- Job: stand of a hand-worked maki roller; carries its folding deck, lever shaft and covers.
- Datum: x from mid-width, y rearward from the deck's front hinge, z up from the counter.
- Deck: its underside rests at z 65.5, on M5 studs at x ±106, y 11, and 4 mm dowels at x ±97.5, y 11.
- Shaft: along x at y 20, z 24, in bushes 14 mm outside.
- Cranks on it, within x ±64 with their links and pins, come down to z 4.
- Four M6 stop screws at x ±76, y 0 and 41. A hard pull puts 645 N down on each front one.
- Two covers and a spring bar, 173.8 long, fit between the sides. M3 screws at (y, z) -118, 21.2; -30, 48.1; 66.3, 34.3; 104.6, 22.6. M4 at 100, 14.
- Lever arms swing outside x ±146. Depth up to 300.
- Four stick-on feet, 3 high. Wet, salty, washed daily.
- 200 a year.

The base has to tie the deck, the shaft and the stops together, so I make it from one piece: 3 mm stainless 304, laser-cut and bent. The floor is 180 x 252 mm and the sides stand 174 apart inside, which leaves 0.1 each side of the covers.

Each side carries on upward between y 2 and 32 and bends outward into a ledge at z 65.5. The ledge reaches x 113, far enough to take the studs at 106.

The cranks come down to z 4, where the floor would be, so it has a 136 x 115 window. That also lets a brush reach the drive.

The stops are tapped into the floor 11 mm from the sides' inner faces, so their 645 N goes into the sides over a short lever.

The 14 mm bush seats and the 3.98 mm dowel holes are cut after bending. Bend scatter then can't shift the deck from the shaft. The spring bar's M4 holes and the stops' tapped holes are drilled then too: their edges lie only 1.75 and 4 mm from the bends, which could pull them oval if they were cut in the flat.

The part in CadQuery (millimetres):

```python
"""Base."""

from math import cos, radians, sin, tan
import cadquery as cq

THIN = 2.5  # sheet under the deck's plates; here also a corner radius
THICK = 3  # this part's sheet, and the deck's lowest one
THICK_BEND = 4  # inside radius of the bends
DECK_Z = 80
PITCH = 22
PLATE_T = 9
FLOOR_Z = -PLATE_T - THIN  # underside of the sheet under the plates, from the deck's top
NOSE_R = 8
BASE_STUD = (106, PITCH / 2)
STUD_HOLE = 6
DOWEL_X = 97.5
DOWEL_TIGHT = 3.98
BED_Z = DECK_Z + FLOOR_Z - THICK
FOOT_H = 3
BASE_X = 90
BASE_FRONT = -132
BASE_REAR = 120
FLOOR_TOP = FOOT_H + THICK
WALL_ROOT = FLOOR_TOP + THICK_BEND
SLOPE = 17
NOSE_Z = 21
CREST_Z, CREST_REAR = 54, 36
WINDOW_X, WINDOW_FRONT, WINDOW_REAR, WINDOW_R = 68, -25, 90, 8  # no floor under the drive: a brush or a hand reaches all of it from below
LEDGE_X, LEDGE_FRONT, LEDGE_REAR = 113, 2, 32  # runs on under the deck's rear rests, which take a push on the open lever
LEDGE_ROOT = BED_Z - THICK - THICK_BEND
APRON_AT = (-121, 14)
SUPPORT_AT = (114, 26)
APRON_SCREW_RISE = 6
APRON_SCREWS = (5, 97)
SUPPORT_SCREWS = (8, 48)
PIVOT = (20, 24)
BUSH_D = 14
STOP_X = 76
CLOSED_STOP_Y = 0
OPEN_STOP_Y = 41
SPRING_BAR_AT = (100, 14)
M6 = 6
M3_CLEAR = 3.4
M4_CLEAR = 4.5


def turned(point, angle, about=(0, 0)):
    """A side view's point, given from `about` and turned by `angle`."""
    c, s = cos(radians(angle)), sin(radians(angle))
    return (about[0] + c * point[0] - s * point[1], about[1] + s * point[0] + c * point[1])


APRON_HOLES = [turned((s, APRON_SCREW_RISE), SLOPE, APRON_AT) for s in APRON_SCREWS]
SUPPORT_HOLES = [turned((s, APRON_SCREW_RISE), 180 - SLOPE, SUPPORT_AT) for s in SUPPORT_SCREWS]
SIDES = (1, -1)
STOPS = [(side * STOP_X, y) for y in (OPEN_STOP_Y, CLOSED_STOP_Y) for side in SIDES]
DOWELS = [(side * DOWEL_X, PITCH / 2) for side in SIDES]


def both(x, y):
    return [(side * x, y) for side in SIDES]


def base_side():
    crest = BASE_FRONT + (CREST_Z - NOSE_Z) / tan(radians(SLOPE))
    tail = CREST_Z - (BASE_REAR - CREST_REAR) * tan(radians(SLOPE))
    wall = (
        cq.Workplane("YZ", origin=(BASE_X - THICK, 0, 0))
        .polyline([
            (BASE_FRONT, WALL_ROOT), (BASE_REAR, WALL_ROOT), (BASE_REAR, tail), (CREST_REAR, CREST_Z), (LEDGE_REAR, CREST_Z), (LEDGE_REAR, LEDGE_ROOT),
            (LEDGE_FRONT, LEDGE_ROOT), (LEDGE_FRONT, CREST_Z), (crest, CREST_Z), (BASE_FRONT, NOSE_Z),
        ])
        .close()
        .extrude(THICK)
    )
    for y, z, r in [(BASE_REAR, tail, NOSE_R), (LEDGE_REAR, CREST_Z, THICK), (LEDGE_FRONT, CREST_Z, THIN), (BASE_FRONT, NOSE_Z, NOSE_R)]:
        wall = wall.edges(cq.selectors.NearestToPointSelector((BASE_X - THICK / 2, y, z))).fillet(r)
    return wall


BEND_OUT = THICK_BEND + THICK
BEND_X = BASE_X - BEND_OUT  # the floor is flat up to here

floor = (
    cq.Workplane("XZ", origin=(0, BASE_REAR, 0))
    .moveTo(-BASE_X, WALL_ROOT)
    .radiusArc((-BEND_X, FOOT_H), -BEND_OUT)
    .lineTo(BEND_X, FOOT_H)
    .radiusArc((BASE_X, WALL_ROOT), -BEND_OUT)
    .lineTo(BASE_X - THICK, WALL_ROOT)
    .radiusArc((BEND_X, FLOOR_TOP), THICK_BEND)
    .lineTo(-BEND_X, FLOOR_TOP)
    .radiusArc((-BASE_X + THICK, WALL_ROOT), THICK_BEND)
    .close()
    .extrude(BASE_REAR - BASE_FRONT)
)

# carries the deck
ledge = (
    cq.Workplane("XZ", origin=(0, LEDGE_REAR, 0))
    .moveTo(BASE_X - THICK, LEDGE_ROOT)
    .radiusArc((BASE_X + THICK_BEND, BED_Z), BEND_OUT)
    .lineTo(LEDGE_X, BED_Z)
    .lineTo(LEDGE_X, BED_Z - THICK)
    .lineTo(BASE_X + THICK_BEND, BED_Z - THICK)
    .radiusArc((BASE_X, LEDGE_ROOT), -THICK_BEND)
    .close()
    .extrude(LEDGE_REAR - LEDGE_FRONT)
)

window = (
    cq.Workplane("XY")
    .center(0, (WINDOW_FRONT + WINDOW_REAR) / 2)
    .rect(2 * WINDOW_X, WINDOW_REAR - WINDOW_FRONT)
    .extrude(FLOOR_TOP)
    .edges("|Z")
    .fillet(WINDOW_R)
)

wall = base_side().union(ledge)
base = floor.union(wall).union(wall.mirror("YZ"))

for points, diameter in [([PIVOT], BUSH_D), (APRON_HOLES + SUPPORT_HOLES, M3_CLEAR), ([SPRING_BAR_AT], M4_CLEAR)]:
    base = base.cut(cq.Workplane("YZ").pushPoints(points).circle(diameter / 2).extrude(BASE_X, both=True))

for points, diameter in [(both(*BASE_STUD), STUD_HOLE), (DOWELS, DOWEL_TIGHT), (STOPS, M6)]:
    base = base.cut(cq.Workplane("XY").pushPoints(points).circle(diameter / 2).extrude(DECK_Z))

result = base.cut(window)
```
